A motor carriage rides on a steel track; this block holds its left side and houses a sprung rocker. Datum: carriage centre at track-top level; x outward to the left, y along, z up, in mm.

- Housing: face at x 25.2, rebate at z 4.5 from x 23 outward, 6-32 threads at y ±26.3, z 15.3; pulls down 280 N; height trimmed at assembly.
- Two rollers, 13 x 5, bore 4, on shoulder screws 4 x 12 with M3 x 6 thread, each over a 1.2 spacer: axes along x at y ±32, z 6.5, mid-plane x 21.5; 160 N each.
- Rocker: x 28.2 to 37.1, y -5.2 to 23.3, z -1.3 to 7.1. Under side overload its roller, at y 0, yields until the tail has moved 0.5 inward.
- Rocker pin: x 32, y 10; 3.99 diameter for 5 above its shoulder, then M3; carries 85 N.
- Spring: 4 diameter, y 18.5, z 2.9, inner end at x 26.2; 46 N.
- Track flank at x 24.9, not to be touched. Two fixed rollers at y ±25 guide the carriage on the other flank.

300 a year.

Two fixed rollers, a ledge and a moving rocker share one block, 11.9 mm wide. I mill it from 6061-T6 in three set-ups, ream the pilots, tumble it and anodise it black, with the pilots plugged, since the coat would take up the pin's 0.01 mm of play.

The rocker's pocket opens outward and downward. It leaves 0.5 mm at the ends and the inner wall, and 0.1 mm under the roof. The inner wall is the rocker's stop: when the tail has moved 0.5 mm, the roller has yielded about 0.46 mm. The lip below the ledge is cut back 0.6 mm and stands 0.9 mm from the flank, so the stop is met first if the carriage shifts square. Uncut, the lip would touch after 0.3 mm. Under a side load off the middle, the carriage turns about one of the far guide rollers, and the lip's far end, 62.5 mm along from it, moves 0.46 x 62.5 / 25 = 1.15 mm before the stop is met. That is 0.25 mm more than the 0.6 mm cut leaves it, so beyond y ±20 the lip is cut back 1 mm and stands 1.3 mm from the flank. At y 20, where the shallower cut ends, the lip moves 0.46 x 45 / 25 = 0.83 mm of its 0.9 mm, so the stop is met first there too.

The spring's seat is 1.5 mm deep and leaves only 1 mm of wall, but the 2 mm ledge lies behind most of it. The pin enters a reamed 4 mm pilot in the roof, with an M3 thread through to the top.

The housing rests on the 44 mm ledge, over a 0.1 mm foil. Oversize screw holes keep the pull off the screws.

The part in CadQuery (millimetres):

```python
"""Left side block. Origin as in the brief, but x points right, so the block lies at negative x."""

import cadquery as cq

M3 = (3, 0.5, 2.5, 3.4)
UNC6_BORE = 6.5
LEAD_IN = 0.3
FORCER_W = 50.4
BLOCK_L, BLOCK_W, BLOCK_LOW, BLOCK_TOP, BLOCK_CORNER = 75, 11.9, -1.3, 20.1, 0.8
BLOCK_IN, BLOCK_OUT = FORCER_W / 2, FORCER_W / 2 + BLOCK_W
SIDE_Y = 26.3
SIDE_Z = 15.3
SIDE_HOLE, SIDE_BORE_DEEP = 4.1, 4.2  # oversize, so that the ledge carries the pull, not the screws
LEDGE_L = 44
LEDGE_W = 2
LEDGE_LOW = 0.4
LEDGE_TOP = 4.4
LIP_RELIEF = 0.6  # below the ledge, so that the rocker meets its stop before the lip meets the track's flank, if the carriage shifts square
LIP_END_RELIEF, LIP_END_FROM = 1, 20  # deeper beyond this y, for when the carriage turns about one of the far guide rollers
ROLLER_BORE = 4
ROLLER_D = 13
ROLLER_W = 5
SUPPORT_Y = 32
SUPPORT_Z = ROLLER_D / 2
SUPPORT_SPACER = 1.2
SUPPORT_AXLE_L = 12
SUPPORT_PILOT = SUPPORT_AXLE_L - ROLLER_W - SUPPORT_SPACER
AXLE_DRILL = 3.8
PILOT_OVER = 0.3
REAM_SHORT = 0.5
ROCKER_FROM, ROCKER_TO, ROCKER_IN, ROCKER_H, ROCKER_R = -5.2, 23.3, 28.2, 8.4, 2.5
ROCKER_PLAY, ROCKER_ROOM = 0.1, 0.5
PIVOT_X = 32
PIVOT_Y = 10
PIVOT_PILOT, PIVOT_BREAK = 5, 0.1  # depth of the rocker pin's pilot, and the break of its edge; the pin is tightened to 0.5 N m, with thread locker
SPRING_Y, SPRING_Z = 18.5, BLOCK_LOW + ROCKER_H / 2
SEAT_D, SEAT_DEEP = 4.5, 1.5  # the spring's seat in the side block
SEAT_X = ROCKER_IN - ROCKER_ROOM - SEAT_DEEP


def axle_holes(block, plane, points, depth, lead_in=LEAD_IN):
    return (
        block.copyWorkplane(plane)
        .pushPoints(points)
        .cskHole(ROLLER_BORE, ROLLER_BORE + 2 * lead_in, 90, depth + PILOT_OVER)
        .pushPoints(points)
        .hole(AXLE_DRILL, depth + PILOT_OVER + REAM_SHORT)
        .pushPoints(points)
        .hole(M3[0])
    )


def side_block():
    block = (
        cq.Workplane("XY", origin=(-(BLOCK_IN + BLOCK_OUT) / 2, 0, BLOCK_LOW))
        .box(BLOCK_W, BLOCK_L, BLOCK_TOP - BLOCK_LOW, centered=(True, True, False))
        .faces("<X")
        .edges()
        .chamfer(BLOCK_CORNER)
    )
    ledge = cq.Workplane("XY", origin=(-(BLOCK_IN - LEDGE_W / 2), 0, LEDGE_LOW)).box(
        LEDGE_W, LEDGE_L, LEDGE_TOP - LEDGE_LOW, centered=(True, True, False)
    )
    under_ledge = cq.Workplane("XY", origin=(-BLOCK_IN, 0, BLOCK_LOW))
    lip = under_ledge.box(2 * LIP_RELIEF, BLOCK_L, LEDGE_LOW - BLOCK_LOW, centered=(True, True, False))
    lip_ends = under_ledge.pushPoints([(0, -BLOCK_L / 2), (0, BLOCK_L / 2)]).box(
        2 * LIP_END_RELIEF, BLOCK_L - 2 * LIP_END_FROM, LEDGE_LOW - BLOCK_LOW, centered=(True, True, False)
    )
    block = block.union(ledge).cut(lip).cut(lip_ends)
    block = (
        block.copyWorkplane(cq.Workplane("ZY", origin=(-BLOCK_OUT, 0, SIDE_Z)))
        .pushPoints([(0, -SIDE_Y), (0, SIDE_Y)])
        .cboreHole(SIDE_HOLE, UNC6_BORE, SIDE_BORE_DEEP)
    )
    inner = cq.Workplane("YZ", origin=(-BLOCK_IN, 0, SUPPORT_Z))
    return axle_holes(block, inner, [(-SUPPORT_Y, 0), (SUPPORT_Y, 0)], SUPPORT_PILOT)


roof = BLOCK_LOW + ROCKER_H + ROCKER_PLAY
rocker_pocket = (
    cq.Workplane("XY", origin=(ROCKER_ROOM - ROCKER_IN - BLOCK_W, (ROCKER_FROM + ROCKER_TO) / 2, BLOCK_LOW))
    .box(2 * BLOCK_W, ROCKER_TO - ROCKER_FROM + 2 * ROCKER_ROOM, roof - BLOCK_LOW, centered=(True, True, False))
    .edges("|Z")
    .fillet(ROCKER_R)
)
spring_seat = cq.Workplane("ZY", origin=(-SEAT_X, SPRING_Y, SPRING_Z)).circle(SEAT_D / 2).extrude(SEAT_DEEP)
block = side_block().cut(rocker_pocket).cut(spring_seat)
pivot = cq.Workplane("YX", origin=(-PIVOT_X, PIVOT_Y, roof))

result = axle_holes(block, pivot, [(0, 0)], PIVOT_PILOT, PIVOT_BREAK)
```
